- One of two equal plates that sandwich a robot gripper's mechanism; 4 a year.
- Datum: a forward from the front end of the gripper body's tongue, b sideways from the drive screw's axis, mm.
- The tongue is 12.4 thick, 32 wide and 65 long; behind it, from a −65, the body is thicker and the plate must stay clear. Four M4 screws hold the plate to it, at a −45 and −12, b ±12.
- Finger bars swing on Ø5 pins at a 22, b ±71 and ±91. Each pin carries up to 1.9 kN, shared by both plates.
- A crosshead, 48 wide where it is 16.2 thick, slides 22 along the screw, between the plates, and must not twist. Its two rear prongs, 7 wide with outer edges at b ±24, straddle the tongue and reach back to a −23.
- The M8 screw between the plates is oiled by hand.
- Rain and grit.

Each plate takes half a pin's 1.9 kN: 950 N on 5 × 5 mm is 38 MPa, so 5 mm of 6061 is ample. The outline is cut by laser: a neck over the tongue that widens to 200 mm across the four pivots.

The crosshead is 3.8 mm thicker than the tongue. I mill a way 2 mm deep into the inner face, which takes up that difference and leaves 0.1 mm of play on each side. Ahead of the tongue the way is 48.1 mm wide; behind it, it splits into two grooves for the prongs, closed at a −27. The crosshead is guided there over its whole stroke and can't turn with the screw.

A slot 16 mm wide in the front edge lets an oil can reach the screw. The pin holes are reamed to 5.05 mm, for pins that are bonded in.

CAD program (OpenSCAD, mm):

```openscad
// Palm plate. x = a + 690, as it counts from the arm's elbow; y = b; z = 0 is its inner face.

$fn = 96;
eps = 0.01;

CLEAR_4 = 4.5;  // ISO 273 medium
BOND = 0.05;  // play of a seat that is bonded with retaining compound
TONGUE_A = 690;
MOTOR_SEAT = 16;  // half the tongue's width
PALM_T = 5;
PALM_NECK = [[625.5, 27], [660, 33]];
PALM_SCREWS = [for (a = [645, 678], b = [-12, 12]) [a, b]];
PIVOT_A = 712;
INNER_B = 71;
BAR_GAP = 20;
PIN_D = 5;
GUIDE_B = 24;
GUIDE_DEPTH = 2;
GUIDE_PLAY = 0.1;
GUIDE_A = 663;

PIVOTS = [for (side = [1, -1], b = [INNER_B, INNER_B + BAR_GAP]) [PIVOT_A, side * b]];
PALM_PIN_HOLE = PIN_D + BOND;
PALM_FRONT = PIVOT_A + 9;
WAY_B = [MOTOR_SEAT + 0.5, GUIDE_B + GUIDE_PLAY / 2];

function heading(a, b) = atan2(b[1] - a[1], b[0] - a[0]);

function polar(r, angle, centre = [0, 0]) =
    [centre[0] + r * cos(angle), centre[1] + r * sin(angle)];

// The arc that rounds corner b = [x, y, r] on the way from a to c.
function bend(a, b, c) =
    let (
        h = heading(a, b),
        turn = (heading(b, c) - h + 540) % 360 - 180,
        side = sign(turn),
        start = polar(-b[2] * abs(tan(turn / 2)), h, b),
        centre = polar(b[2], h + 90 * side, start),
        steps = ceil($fn * abs(turn) / 360)
    )
    [for (i = [0 : steps]) polar(b[2], h - 90 * side + turn * i / steps, centre)];

// A polygon through corners [x, y, r], each with a radius of its own.
module rounded(points) {
    n = len(points);
    polygon([
        for (k = [0 : n - 1])
            each bend(points[(k + n - 1) % n], points[k], points[(k + 1) % n])
    ]);
}

module holes(places, d) {
    for (p = places)
        translate([p[0], p[1], -eps])
            cylinder(d = d, h = PALM_T + 2 * eps);
}

// What the crosshead and its two prongs slide in.
module palm_way() {
    r = (WAY_B[1] - WAY_B[0]) / 2;
    translate([TONGUE_A, -WAY_B[1]])
        square([PALM_FRONT + 10 - TONGUE_A, 2 * WAY_B[1]]);
    for (side = [1, -1])
        hull() {
            translate([GUIDE_A + r, side * (WAY_B[0] + r)])
                circle(r);
            translate([TONGUE_A, side * (WAY_B[0] + r) - r])
                square([2 * r, 2 * r]);
        }
}

front = PALM_FRONT;
wing = INNER_B + BAR_GAP + 9;
half = [
    [PALM_NECK[0][0], PALM_NECK[0][1], 2],
    [PALM_NECK[1][0], PALM_NECK[1][1], 6],
    [PIVOT_A - 5, wing, 8],
    [front, wing, 8]
];
other_half = [for (i = [len(half) - 1 : -1 : 0]) [half[i][0], -half[i][1], half[i][2]]];

difference() {
    linear_extrude(PALM_T)
        rounded(concat(half, other_half));

    // lets the oil can at the screw
    translate([0, 0, -eps])
        linear_extrude(PALM_T + 2 * eps)
            hull()
                for (x = [front - 6, front + 6])
                    translate([x, 0])
                        circle(8);

    translate([0, 0, -eps])
        linear_extrude(GUIDE_DEPTH + eps)
            palm_way();

    holes(PALM_SCREWS, CLEAR_4);
    holes(PIVOTS, PALM_PIN_HOLE);
}
```
